The battery of a seabed lander weighs 17 kg and stands with its ends on the frame's sides. It needs something under it for plastic ties to pull against, so that it stays put when the lander tips or the rope snatches.

Datum: the middle of the battery.

- The battery's box is 104 × 448 mm and flat underneath. Its lid, 142 mm wide, takes the ties over the top. The frame's sides, on which its ends stand, are 385 mm apart.
- A round frame rail, 31.75 mm across, runs parallel to the battery's length, 130 mm from the datum. Its top lies 3.6 mm below the box.
- Two plates under that rail have 9 mm holes 23 mm either side of the rail's axis. They sit 85 mm either side of the datum along the rail. The rail is a hollow laminate tube. Round each bolt, between tray and plate, stands a steel tube 12.7 mm across and 31.45 mm long, so that the bolts squeeze the rail by 0.3 mm and no more.
- Four ties, 9 mm wide, cross the battery, 115 mm to one side of the datum and 10, 61 and 153.5 mm to the other; the last also goes round a frame bar on the side away from the rail. They must not be cut by what they run round.

Water must drain. Sea water, 600 bar; two a year.

Only 3.6 mm lies between rail and box, so this has to be flat sheet. At 3.42 mm it slips under the battery with 0.2 mm to spare, and the weight stays on the frame.

The tray is as wide as the lid, 142 mm, so three of the ties can run straight down its sides; the fourth, which takes in the frame bar, touches only the side next to the rail. It is 370 mm long, which leaves 7.5 mm to each of the frame's sides. Two arms, 30 mm wide, reach 166 mm from the middle, over the rail, and are bolted through to the plates beneath with four M8 bolts.

Three windows of 102 × 85 mm let water out and save 0.7 kg.

It is 316, for sea water, and cut by laser, as the outline and all the holes come in one pass without a tool. A laser leaves sharp edges, and nylon ties would chafe on them. So the edges of outline and windows are chamfered 0.3 mm on both faces on the mill, and the outline's corners are rounded to 4 mm.

The part in build123d (millimetres):

```python
"""Tray. The battery's straps run round its edges, which are broken on both sides.
The origin lies under the battery's middle, level with the rail's top; x points to the rail and z up."""

from typing import NamedTuple
from build123d import *

UP = (0, 0, 1)
DOWN = (0, 0, -1)
SIDES = (-1, 1)
HANGING = (Align.CENTER, Align.CENTER, Align.MAX)
CLEARANCE = {3: 3.4, 4: 4.5, 5: 5.5, 6: 6.6, 8: 9}
EDGE_BREAK = 0.3  # on cut edges that a hand or a strap meets


class Bore(NamedTuple):
    """A drilled hole, with its thread, countersink or counterbore."""
    d: float
    depth: float
    tap: float = 0
    tap_depth: float = 0
    pitch: float = 0
    sink: float = 0
    seat: float = 0
    seat_depth: float = 0
    reamed: bool = False


def clear(thread, depth, **more):
    return Bore(CLEARANCE[thread], depth, **more)


def frame(at, z=UP, x=None):
    return Plane(origin=at, z_dir=z, x_dir=x).location


FRAME_X = 550
BATTERY_X = 420
LID_W = 142
TRAY_T, TRAY_W, TRAY_L, TRAY_ARM_W, TRAY_ARM_Y, TRAY_BOLT_X, TRAY_EDGE = 3.42, LID_W, 370, 30, 85, 23, 13
TRAY_BOLTS = [((FRAME_X - BATTERY_X + t * TRAY_BOLT_X, s * TRAY_ARM_Y, TRAY_T), DOWN, clear(8, TRAY_T)) for s in SIDES for t in SIDES]


def drill(holes):
    """Cuts holes into the part that is being built; threads stand at their major diameter."""
    for at, along, bore in holes:
        with Locations(frame(at, -Vector(along))):
            for d, depth in ((bore.d, bore.depth), (bore.tap, bore.tap_depth), (bore.seat, bore.seat_depth)):
                if d:
                    Cylinder(d / 2, depth, align=HANGING, mode=Mode.SUBTRACT)
            if bore.sink:
                Cone(0, bore.sink / 2, bore.sink / 2, align=HANGING, mode=Mode.SUBTRACT)


def tray_blank():
    reach = FRAME_X - BATTERY_X + TRAY_BOLT_X + TRAY_EDGE
    with BuildPart() as tray:
        with BuildSketch() as outline:
            Rectangle(TRAY_W, TRAY_L)
            with Locations(*[(reach / 2, s * TRAY_ARM_Y) for s in SIDES]):
                Rectangle(reach, TRAY_ARM_W)
            fillet(outline.vertices(), 4)
            with GridLocations(0, 110, 1, 3):  # drain windows
                RectangleRounded(TRAY_W - 40, 85, 10, mode=Mode.SUBTRACT)
        extrude(amount=TRAY_T)
        drill(TRAY_BOLTS)
    return tray.part


with BuildPart() as tray:
    add(tray_blank())
    chamfer([e for e in tray.edges().filter_by(Plane.XY) if not e.is_closed], EDGE_BREAK)

result = tray.part
```
